A 2.8 kg battery, 176 × 88 × 80 mm, lies in the nose of a catapulted aircraft on this floor, which sees 137 N downward on landing and, through a gate, 236 N aft at launch; 60 are made a year. Taking x aft from the battery's front face, the floor is bonded on strips along both body sides between a frame ending at x 66, with an opening 96 mm wide, whose lower corners are rounded by 8 mm and whose sill lies 1 mm below the floor, and another starting at x 285, where the clear width grows from 120.6 to 129 mm. It must also hold a front stop by two M3 inserts at x −9, 20 mm either side of the middle, an air sensor 20 mm square at x −26, two 20 mm straps at x 114 and 154, a 4 mm gate at x 176.5 with tongues 20 to 40 mm off the middle, and a 4 mm backstop at x 251.5 with a foot 30 mm wide.

The battery starts 66 mm ahead of the first frame's rear face, so the floor can't end there. I carry it through the frame's opening as a tongue 86 mm wide, which narrows to 64 mm under the stop and 30 mm under the sensor. The frame slides on from the front, and the opening's rounded corners leave only 88.1 mm at the floor's underside. A tongue as wide as the battery would have 0.04 mm of play a side there, too little for laser-cut plywood; this one has 1 mm, and the battery overhangs it by 1 mm a side. One plate of 4 mm plywood, laser-cut, then sets every position along the battery.

The gate's two slots are 4.5 × 20.5 mm. Their 0.25 mm of play all round lets it lift out by hand, and their edges take its push at launch. The backstop stays in for good, so its slot has only 0.1 mm for glue.

Each strap passes through two slots of 22 × 4 mm whose inner edges are flush with the battery's sides, so that it pulls straight down. Three rounded windows, two of them under the battery, save weight; they stop 14 mm short of the strap slots. The stop's inserts go into 4 mm holes.

The part in CadQuery (millimetres):

```python
"""Battery tray. x runs aft, with the battery's front face at x = -472; the tray's underside is z = 0."""

import cadquery as cq

POD_SKIN = 1
POD_PLY = 4
GLUE = 0.1  # bond line
M3_INSERT = 4
POD_X = (-420, 289)
POD_HALF = (61, 75)
FRAMES_X = (-410, -187, -8, 170, 273)
BATTERY_X, BATTERY, STRAPS_X, STRAP = -384, (176, 88, 80), (-358, -318), (20, 1.2)
STOP = 15
STOP_LENGTH = 56
STOP_HOLE = 8.5
STOP_PITCH = 40
STOP_GAP = 0.5
GATE_TONGUE = (20, 40)
GATE_PLAY = 0.25
BATTERY_SLIDE, BACKSTOP = 75, (60, 15, 30)  # the battery slides this far aft, against the backstop, to be lifted out
AIRSPEED_X = -498


def box(x0, x1, y0, y1, corner):
    return (
        cq.Workplane("XY")
        .moveTo((x0 + x1) / 2, (y0 + y1) / 2)
        .rect(x1 - x0, y1 - y0)
        .extrude(POD_PLY)
        .edges("|Z")
        .fillet(corner)
    )


IN_POD = POD_SKIN + GLUE


def along_pod(ends, x):
    return ends[0] + (ends[1] - ends[0]) * (x - POD_X[0]) / (POD_X[1] - POD_X[0])


def pod_half(x):
    return along_pod(POD_HALF, x)


STOP_X, GATE_X = (BATTERY_X + way * (BATTERY[0] / 2 + STOP_GAP) for way in (-1, 1))
BACKSTOP_X = GATE_X + BATTERY_SLIDE


def deck_outline(start, end, inset=IN_POD + GLUE):
    return [
        (start, inset - pod_half(start)),
        (end, inset - pod_half(end)),
        (end, pod_half(end) - inset),
        (start, pod_half(start) - inset),
    ]


STOP_POINTS = [(STOP_X - STOP_HOLE, side * STOP_PITCH / 2) for side in (-1, 1)]

front = BATTERY_X - BATTERY[0] / 2
tongue = BATTERY[1] / 2 - 1  # half its width; it clears the rounded lower corners of the first frame's opening

tray = (
    cq.Workplane("XY")
    .polyline(deck_outline(FRAMES_X[0] + POD_PLY + GLUE, FRAMES_X[1] - GLUE))
    .close()
    .extrude(POD_PLY)
    .union(box(front, FRAMES_X[0] + 20, -tongue, tongue, 8))
    .union(box(STOP_X - STOP - 1, front + 10, -STOP_LENGTH / 2 - 4, STOP_LENGTH / 2 + 4, 4))
    .union(box(AIRSPEED_X - 11, front + 10, -15, 15, 4))
)

tray = (
    tray.pushPoints(STOP_POINTS)
    .circle(M3_INSERT / 2)
    .cutBlind(POD_PLY)
    .pushPoints([(x, side * (BATTERY[1] / 2 + 2)) for x in STRAPS_X for side in (-1, 1)])
    .rect(STRAP[0] + 2, 4)
    .cutBlind(POD_PLY)
)

for x, width, corner in ((-435, 60, 10), (-352, 60, 10), (-256, 70, 12)):
    tray = tray.cut(box(x - 20, x + 20, -width / 2, width / 2, corner))

tray = (
    tray.pushPoints([(GATE_X + POD_PLY / 2, side * sum(GATE_TONGUE) / 2) for side in (-1, 1)])
    .rect(POD_PLY + 2 * GATE_PLAY, GATE_TONGUE[1] - GATE_TONGUE[0] + 2 * GATE_PLAY)
    .cutBlind(POD_PLY)
    .pushPoints([(BACKSTOP_X + POD_PLY / 2, 0)])
    .rect(POD_PLY + 2 * GLUE, BACKSTOP[2] + 2 * GLUE)
    .cutBlind(POD_PLY)
)

result = tray
```
